A circuit breaker's contacts stay closed only while this rocking lever is held; let go, it swings 42° together with its 10 mm shaft, and the drive folds. From that shaft's axis, in the held position, an 8 mm pin 2.1 mm behind and 39.9 mm below takes 1.0 kN from two toggle links, and another 8 mm pin, 8.5 mm in front and 31.9 mm above, carries two 12 mm rollers against which a pair of props holds 1.3 kN. Links and rollers run on both sides of the lever with 5.4 mm between them; a return spring is anchored 26 mm in front and 66 mm below, and the returning lever must stop on a 12 mm collar centred 26.5 mm in front and 30 mm above. It is greased, works 10,000 times, and 3,000 are made a year.

The latch is a two-armed lever: toggle force on the lower arm, prop force on the upper. Cut from 5 mm sheet, it runs between the links and rollers with 0.2 mm on each side.

Bending is greatest at the pivot, 1,000 N x 40 mm = 40 N m. The hub is 24 mm wide there with a 10 mm bore, a section modulus of 445 mm³, so the stress is 90 MPa. Both arms taper from the hub towards their pins.

The toggle pin presses on its hole with 1,000 / (8 x 5) = 25 MPa and turns in it at every operation. 16MnCr5 takes a hard, wear-resistant case, 0.6 mm deep, over a core that stays tough under shock. Hardening distorts a laser-cut plate, so bores are ground afterwards. The 10 mm bore is a press fit on the shaft.

Beyond the rollers' pin a nose of 4 mm radius meets the collar, which stops the latch where the props can catch it again. A short side arm has a 4 mm hole for the spring's post.

The model, in CadQuery:

```python
"""Trip latch. Carries the toggle's anchor and, opposite, the rollers that the prop holds. Its nose stops on the prop shaft as it resets. Drawn let go, about the shaft's axis, with Y to the back and Z up; a turn of +42° about X brings it to the held position."""

import math
import cadquery as cq

O = (0, 0)


def polar(r, angle, about=O):
    return (about[0] + r * math.cos(math.radians(angle)), about[1] + r * math.sin(math.radians(angle)))


def bearing(a, b):
    return math.degrees(math.atan2(b[1] - a[1], b[0] - a[0]))


def swung(point, angle, about=O):
    return polar(math.dist(about, point), bearing(about, point) + angle, about)


def seen_from(origin, point):
    return (point[0] - origin[0], point[1] - origin[1])


PRESS = 0.02  # holes of pressed dowels are reamed so much under size
LATCH_AT = (48, 240)
LINK_T = 5
PIN_D = 8
EYE_R = 9
LATCH_ARM = 40
LATCHED, LATCH_SWING = -87, 42
LATCH_ROLLER_ARM = 33
LATCH_ROLLER_ANGLE = 105
PROP_AT = (21.5, 270)
PROP_COLLAR = 12
LATCH_PIN = polar(LATCH_ARM, LATCHED - LATCH_SWING, LATCH_AT)
LATCH_ROLLER_SET, LATCH_ROLLER = [polar(LATCH_ROLLER_ARM, LATCH_ROLLER_ANGLE - swing, LATCH_AT) for swing in (0, LATCH_SWING)]
LATCH_POST = polar(20, 215 - LATCH_SWING, LATCH_AT)


def web(*eyes):
    """A lever: eyes (centre, radius) in a row, each joined to the next by tangents."""
    lever = cq.Workplane("YZ")
    for (a, ra), (b, rb) in zip(eyes, eyes[1:]):
        way, flare = bearing(a, b), math.degrees(math.acos((ra - rb) / math.dist(a, b)))
        lever = lever.union(
            cq.Workplane("YZ")
            .moveTo(*polar(ra, way + flare, a))
            .threePointArc(polar(ra, way + 180, a), polar(ra, way - flare, a))
            .lineTo(*polar(rb, way - flare, b))
            .threePointArc(polar(rb, way, b), polar(rb, way + flare, b))
            .close()
            .extrude(LINK_T / 2, both=True)
        )
    return lever


nose = swung(polar(PROP_COLLAR / 2 + 4.1, bearing(PROP_AT, LATCH_ROLLER_SET), PROP_AT), -LATCH_SWING, LATCH_AT)
pin, roller, post, nose = (seen_from(LATCH_AT, p) for p in (LATCH_PIN, LATCH_ROLLER, LATCH_POST, nose))

part = web((pin, EYE_R), (O, 12), (roller, 8), (nose, 4)).union(web((O, 10), (post, 5)))
part = (
    part.copyWorkplane(cq.Workplane("YZ", origin=(LINK_T / 2, 0, 0)))
    .pushPoints([O])
    .hole(10)
    .pushPoints([pin, roller])
    .hole(PIN_D + 0.05)
    .pushPoints([post])
    .hole(4 - PRESS)
)

result = part
```
